This housing joins the gearbox of an IP65 servo actuator to its motor and keeps the oil, at up to 0.5 bar, on the gear side. Measured rearward from the gear housing's rear face (a 113 mm spigot that runs 25 mm forward to a flange, an O-ring, eight M4 threads on 106 mm), gears 76 mm across turn as far as 23.5 mm, a 16 x 30 x 7 shaft seal and a 17 x 30 x 7 bearing with a 1.5 mm wave spring must follow, the bearing at 34 to 41 mm, a winding 81 mm across begins at 31.6 mm, the rotor turns round the bearing's seat with a 40 mm recess from 36 to 44 mm, and the motor housing seats at 37 mm with a 96 mm spigot, 5.5 mm long and with an O-ring round it, and four M4 screws on 106 mm. Each joint is clocked by a 3 mm dowel on the same circle, at the bottom and midway between two screws, an M8 x 1 oil plug is needed, the motor's reaction is 12 N m, and 2,000 a year are built.

Only 12 N m passes through this piece, so weight and heat flow decide: A356, gravity die-cast, then turned all over except in the winding's room.

- **Wall:** a 4 mm wall starts 24.5 mm behind the datum, 1 mm clear of the gears. The seal sits in its front. A boss carries the bearing rearward through the winding's open middle, which saves length.
- **Joints:** a 113 mm bore over the gear spigot and a 96 mm bore for the motor keep both halves on one line. The bearing's seat must run true with them, as the small sun on the rotor has no other guide.
- **Screws:** eight long M4 screws enter from the rear, with heads sunk 4.5 mm, so the motor covers them. Four threads between them hold the motor.
- **Outside:** 119 mm with a shallow waist of 114.5 mm, which still leaves 2 mm outside the screw holes.
- **Casting:** the winding's room and the boss have 2° of draft and 1.5 mm fillets.

CAD program (FreeCAD, mm):

```python
"""Intermediate housing, drawn about z with +z forward and +y up. The gear housing's rear face, from which the brief measures rearward, is at z = -33."""

import math
import FreeCAD as App
import Part
from FreeCAD import Vector

EDGE = 0.3
LEAD = 0.5
DOWEL_FIT = 0.02
PITCH = {2.5: 0.45, 3: 0.5, 4: 0.7, 6: 1, 8: 1}  # of the tapped holes
CLEAR = {2.5: 2.9, 3: 3.4, 4: 4.5, 5: 5.5}
DRILL_POINT = 140
TAP_RUN = 3  # pitches drilled beyond a thread
DRAFT = 2
FLOATING_BEARING, FLOATING_BEARING_Z = (17, 30, 7), -74  # 61903-2Z C3
ROTOR_SEAL = (16, 30, 7)
WAVE_HIGH = 1.5
DOWEL, DOWEL_HOLE, DOWEL_DEPTH, DOWEL_ANGLE = (3, 10), 3.1, 5.5, 270  # clocks each housing on the next
BODY_D, GEAR_END = 113, -33  # the gear housing's spigot and its rear face
JOINT_PCD = 106
JOINT_SCREWS = 8
JOINT_ANGLE = 22.5
BLUE_D, BLUE_FRONT, BLUE_END = 119, -8.2, -70
WAIST_D, WAIST_Z, WAIST_HALF = 114.5, -50.5, 16
WAIST_R = (WAIST_HALF ** 2 + ((BLUE_D - WAIST_D) / 2) ** 2) / (2 * (BLUE_D - WAIST_D))  # four like arcs
GEAR_ROOM_D, WALL_FRONT, WALL_REAR, WALL_BORE = 80, -57.5, -61.5, 24
SPIGOT_D, SPIGOT_Z, WINDING_ROOM_D = 96, -64.5, 87
BEARING_BOSS_D, BEARING_BOSS_END = 37.5, -75
JOINT_HEAD_D, JOINT_HEAD_Z = 7.5, -65.5
PLUG_Z, PLUG_SEAT, PLUG_POCKET = -41, 53.5, 13  # oil plug M8 x 1 on the +x side
WAVE_Z = FLOATING_BEARING_Z + FLOATING_BEARING[2]
CAST_R = 1.5


def drafted(d, depth):
    """A diameter after so much depth of draft; a negative depth narrows it."""
    return d + 2 * depth * math.tan(math.radians(DRAFT))


INTERMEDIATE_HOUSING = (
    [(BLUE_D, BLUE_FRONT, EDGE), (BLUE_D, WAIST_Z + WAIST_HALF), ((BLUE_D + WAIST_D) / 2, WAIST_Z + WAIST_HALF / 2, 0, WAIST_R),
     ((BLUE_D + WAIST_D) / 2, WAIST_Z - WAIST_HALF / 2, 0, -WAIST_R), (BLUE_D, WAIST_Z - WAIST_HALF, 0, WAIST_R), (BLUE_D, BLUE_END, EDGE)],
    [(SPIGOT_D, BLUE_END, 0.8), (SPIGOT_D, SPIGOT_Z + LEAD), (WINDING_ROOM_D, SPIGOT_Z + LEAD),
     (drafted(WINDING_ROOM_D, SPIGOT_Z + LEAD - WALL_REAR), WALL_REAR, -CAST_R), (drafted(BEARING_BOSS_D, WALL_REAR - BEARING_BOSS_END), WALL_REAR, -CAST_R),
     (BEARING_BOSS_D, BEARING_BOSS_END), (FLOATING_BEARING[1], BEARING_BOSS_END, LEAD), (FLOATING_BEARING[1], WAVE_Z + WAVE_HIGH),
     (WALL_BORE, WAVE_Z + WAVE_HIGH), (WALL_BORE, WALL_FRONT - ROTOR_SEAL[2]), (ROTOR_SEAL[1], WALL_FRONT - ROTOR_SEAL[2]), (ROTOR_SEAL[1], WALL_FRONT, LEAD),
     (GEAR_ROOM_D, WALL_FRONT, 1), (GEAR_ROOM_D, GEAR_END, LEAD), (BODY_D, GEAR_END), (BODY_D, BLUE_FRONT, LEAD)])
MOTOR_SCREWS, MOTOR_ANGLE, MOTOR_THREAD = 4, 45, 10.5  # M4, on the joint's bolt circle


def corners(outline):
    """The outside and the inside of an outline with its corners cut, as (diameter, z, radius of the arc that leads there)."""
    loop, sides = outline[0] + outline[1], ([], [])
    for k, point in enumerate(loop):
        d, z, size, radius = (*point, 0, 0)[:4]
        side = sides[k >= len(outline[0])]
        if not size:
            side.append((d, z, radius))
            continue
        back, on = [Vector((other[0] - d) / 2, other[1] - z, 0).normalize() for other in (loop[k - 1], loop[(k + 1) % len(loop)])]
        leg = size if size > 0 else -size / math.tan(back.getAngle(on) / 2)
        for way, arc in ((back, radius), (on, 0 if size > 0 else math.copysign(size, back.cross(on).z))):
            side.append((d + 2 * way.x * leg, z + way.y * leg, arc))
    return sides


def section(outline):
    """The half section of a turned piece."""
    points = sum(corners(outline), [])
    edges = []
    for (d0, z0, _), (d1, z1, radius) in zip(points, points[1:] + points[:1]):
        start, end = Vector(d0 / 2, 0, z0), Vector(d1 / 2, 0, z1)
        if radius:
            # a positive radius bulges to the left of the way from start to end
            chord = end - start
            sagitta = abs(radius) - math.sqrt(radius ** 2 - (chord.Length / 2) ** 2)
            left = Vector(-chord.z, 0, chord.x).normalize()
            middle = (start + end) * 0.5 + left * math.copysign(sagitta, radius)
            edges.append(Part.Arc(start, middle, end).toShape())
        else:
            edges.append(Part.LineSegment(start, end).toShape())
    return Part.Face(Part.Wire(edges))


def turned(outline):
    return section(outline).revolve(Vector(0, 0, 0), Vector(0, 0, 1), 360)


def polar(radius, angle):
    return radius * math.cos(math.radians(angle)), radius * math.sin(math.radians(angle))


def spaced(count, first=0):
    return [first + 360 * k / count for k in range(count)]


def bolt_circle(pcd, angles):
    return [polar(pcd / 2, angle) for angle in angles]


def front_face(z):
    return App.Placement(Vector(0, 0, z), App.Rotation())


def rear_face(z):
    return App.Placement(Vector(0, 0, z), App.Rotation(Vector(0, 1, 0), 180))


def holes(part, face, points, steps, chamfer_size=EDGE, pointed=False):
    """Holes into a face, at points (x, y) of the piece or in space; steps are (diameter, depth), the widest first."""
    (mouth, _), (last, depth) = steps[0], steps[-1]
    wall, top = [(mouth + 2 * chamfer_size, 0), (mouth, -chamfer_size)] if chamfer_size else [(mouth, 0)], 0
    for k, (d, deep) in enumerate(steps):
        wall += [(d, -top)] * (k > 0) + [(d, -deep)]
        top = deep
    tip = depth + pointed * last / 2 / math.tan(math.radians(DRILL_POINT / 2))
    tool = turned((wall, [(0, -tip), (0, 0)]))
    places = [App.Placement(Vector(*(*point, face.Base.z)[:3]), face.Rotation) for point in points]
    return part.cut([tool.transformed(place.toMatrix()) for place in places])


def tapped(part, face, points, size, depth, run=TAP_RUN, chamfer_size=EDGE):
    return holes(part, face, points, [(size, depth), (size - PITCH[size], depth + run * PITCH[size])], chamfer_size, True)


def reamed(part, face, points, d, depth):
    return holes(part, face, points, [(d, depth), (round(d) - 0.2, depth + 1)], EDGE, True)


JOINT_POINTS = bolt_circle(JOINT_PCD, spaced(JOINT_SCREWS, JOINT_ANGLE))
MOTOR_POINTS = bolt_circle(JOINT_PCD, spaced(MOTOR_SCREWS, MOTOR_ANGLE))
DOWEL_POINTS = bolt_circle(JOINT_PCD, [DOWEL_ANGLE])

housing = turned(INTERMEDIATE_HOUSING)
housing = holes(housing, rear_face(BLUE_END), JOINT_POINTS, [(JOINT_HEAD_D, JOINT_HEAD_Z - BLUE_END), (CLEAR[4], GEAR_END - BLUE_END)], 0)
housing = tapped(housing, rear_face(BLUE_END), MOTOR_POINTS, 4, MOTOR_THREAD)
housing = reamed(housing, rear_face(BLUE_END), DOWEL_POINTS, DOWEL[0] - DOWEL_FIT, DOWEL[1] / 2)
housing = holes(housing, front_face(GEAR_END), DOWEL_POINTS, [(DOWEL_HOLE, DOWEL_DEPTH)], 0, True)
plug_face = App.Placement(Vector(0, 0, 0), App.Rotation(Vector(1, 0, 1), 180))  # looks along +x
housing = holes(housing, plug_face, [(BLUE_D / 2, 0, PLUG_Z)], [(PLUG_POCKET, BLUE_D / 2 - PLUG_SEAT), (8, (BLUE_D - GEAR_ROOM_D) / 2 + 1)], 0)

result = housing
Part.show(result)
```
